- Takes the drive for a robot's wrist tilt from a bevel gear to a belt pulley.
- Along its axis, in mm from the bevel gears' apex:
  - bevel gear, bore 15: 26.5 to 48, then a 0.5 shim
  - ball bearing, bore 15: 48.5 to 57.5
  - lip seal for a 20 mm track: 60 to 67
  - ball bearing, bore 15: 76 to 85, then a 3 mm spacer
  - pulley, bore 15: 88 to 109
- Gear and pulley are each drawn on by an M5 end screw with a washer. Their hubs take 5 × 5 × 18 mm keys.
- Peak torque 19 N m, reducer losses included, reversing all day; belt pull 450 N at 105; the gear's spiral teeth push 680 N across the shaft at 28, with thrust besides.
- Grease on the gear's side of the seal, none on the belt's.
- 400 a year.

Reversing torque on a 15 mm seat is hard on keys. One key would press its hub with 19,000 / 7.5 / (2 × 13) ≈ 97 MPa. Two keys, opposite each other, never share evenly and count as one and a half, which brings that down to about 65 MPa, so each end has two keyseats.

They leave a core 9 mm thick, with the M5 thread in its middle. Counting only a 9 mm round with a 5 mm hole, the shear stress is about 147 MPa, which quenched and tempered 42CrMo4 bears. Belt pull adds about 33 MPa of bending at the outer bearing. The gear bends the shaft more: 680 N at a lever of 25 mm, with the thrust of a usual 35° spiral, makes about 75 MPa at the inner bearing. There the shaft is a full 15 mm round with only 29 MPa of shear. The gear's keyseats end 2 mm before that bearing, and across them the bending is about 100 MPa. Their notch doubles it to some 200 MPa, and the steel bears about 500 in reversed bending, so it bears that too.

A 20 mm collar runs from 57.5 to 76. Its ends are the shoulders for both bearings, and its surface is the seal's track. It is induction hardened and plunge ground, so the lip neither wears a groove nor pumps grease along a spiral.

The shaft runs from 27 to 108.5, half a millimetre short of both hubs' outer faces, so the end washers clamp the hubs and not the shaft. It is turned from bar, and the keyseats are milled before hardening.

The part in CadQuery (millimetres):

```python
"""J5 cross shaft. It carries 2.3 times the motor's torque, so each of its hubs has two keys."""

from math import radians, tan
import cadquery as cq

LEAD = 0.5
PITCH = {3: 0.5, 4: 0.7, 5: 0.8, 6: 1, 8: 1.25, 10: 1.5, 12: 1.75, 16: 2, 20: 2.5}
TAP_DRILL = {3: 2.5, 4: 3.3, 5: 4.2, 6: 5, 8: 6.8, 10: 8.5, 12: 10.2, 16: 14, 20: 17.5}
DRILL_POINT = 140
BEARINGS = {6002: (15, 32, 9), 6006: (30, 55, 13), 6804: (20, 32, 7), 6805: (25, 37, 7), 6814: (70, 90, 10), 6817: (85, 110, 13), 6906: (30, 47, 9)}
SHIM = 0.5
MITRE_FRONT = 26.5
MITRE_BACK = 48
SHAFT_D = 15
COLLAR_D = 20
INNER_BEARING_Y = MITRE_BACK + SHIM
OUTER_BEARING_Y = 76
SHAFT_END = 109
KEY = 5
KEY_LENGTH = 18
KEY_SUNK = 3
KEY_IN = 10.5


def tapped(size, depth):
    """The room of a tapped hole that goes down from the origin."""
    r, wide = TAP_DRILL[size] / 2, size / 2
    drilled = depth + 3 * PITCH[size]
    return (
        cq.Workplane("XZ")
        .polyline([
            (0, -drilled - r / tan(radians(DRILL_POINT / 2))),
            (r, -drilled),
            (r, -depth),
            (wide, -depth),
            (wide, 0),
            (0, 0),
        ])
        .close()
        .revolve(360, (0, 0, 0), (0, 1, 0))
    )


low, high = MITRE_FRONT + 0.5, SHAFT_END - 0.5
collar_low, collar_high = INNER_BEARING_Y + BEARINGS[6002][2], OUTER_BEARING_Y
shaft_r, collar_r = SHAFT_D / 2, COLLAR_D / 2
MITRE_KEY, PULLEY_KEY = low + KEY_IN, high - KEY_IN

shaft = (
    cq.Workplane("XZ")
    .polyline([
        (0, low),
        (shaft_r - LEAD, low),
        (shaft_r, low + LEAD),
        (shaft_r, collar_low),
        (collar_r - LEAD, collar_low),
        (collar_r, collar_low + LEAD),
        (collar_r, collar_high - LEAD),
        (collar_r - LEAD, collar_high),
        (shaft_r, collar_high),
        (shaft_r, high - LEAD),
        (shaft_r - LEAD, high),
        (0, high),
    ])
    .close()
    .revolve(360, (0, 0, 0), (0, 1, 0))
)

# two keyseats that face each other, at each hub
keyseats = (
    cq.Workplane("YZ")
    .workplane(offset=shaft_r - KEY_SUNK)
    .pushPoints([(0, MITRE_KEY), (0, PULLEY_KEY)])
    .slot2D(KEY_LENGTH, KEY, 90)
    .extrude(KEY_SUNK)
)
shaft = shaft.cut(keyseats).cut(keyseats.rotate((0, 0, 0), (0, 0, 1), 180))

# end screws
end_screw = tapped(5, 12)
shaft = shaft.cut(end_screw.rotate((0, 0, 0), (1, 0, 0), 180).translate((0, 0, low)))
shaft = shaft.cut(end_screw.translate((0, 0, high)))

result = shaft
```
